- Background: a hand valve stands on a block at the end of a lifter's arm, but the block is too short for two of its three screws. This piece carries those two.
- Datum: the arm's axis and the block's rear face.
- Arm: 32 mm stainless tube. The block's top, on which the valve sits, is 20 above the axis.
- Valve: 38 wide, reaching 34 behind the face.
- Screws: M4, one 12 outward and 4.5 behind the face, the other 12 inward and 13 behind. Their ends come 5 below the valve's underside.
- Hand force: about 50 N, 100 above the seat.
- Wet stone dust; 300 a year.

The gap between the arm's top and the valve's underside is 20 - 16 = 4 mm, so a 4 mm plate lying on the tube comes out level with the block. I cut it from 304 by laser and weld it to the arm.

It is 34 x 22: narrower than the valve, so it doesn't show, and 9 mm longer than the farther screw. The two rear corners are rounded to 3.

The M4 holes are drilled and tapped in a jig. Four millimetres gives nearly six turns. 50 N at 100 mm is 5 N m, which over the 40 mm or more to the block's front edge pulls these screws with little over 100 N. Their ends stand 1 mm out below, and 12 mm off the axis the tube has already dropped away, so they don't touch it.

CAD program (CadQuery, mm):

```python
"""Valve shelf. Lengthens the right block's top under the lever valve. Origin: middle of the edge at the block."""

import cadquery as cq

M4 = (4, 0.7)
ARM_D = 32
BLOCK_Y = -798
BLOCK = 40
BLOCK_R = 3
FEED_PORT_Y, LEVER_PORT_PITCH, LEVER_SCREW_X = -773.5, 8.5, 12
SHELF = (34, 22)
LEVER_SCREWS = [(side * LEVER_SCREW_X, FEED_PORT_Y + pitches * LEVER_PORT_PITCH) for side, pitches in ((-1, -1), (1, 0), (-1, 1))]  # between the ports
SHELF_Y, SHELF_T = BLOCK_Y + BLOCK / 2, (BLOCK - ARM_D) / 2
SHELF_SCREWS = [(x, y - SHELF_Y) for x, y in LEVER_SCREWS[1:]]

shelf = (
    cq.Workplane("XY")
    .box(*SHELF, SHELF_T, centered=(True, False, False))
    .edges("|Z and >Y")
    .fillet(BLOCK_R)
    .faces(">Z")
    .workplane(origin=(0, 0, 0))
    .pushPoints(SHELF_SCREWS)
    .hole(M4[0])
)

result = shelf
```
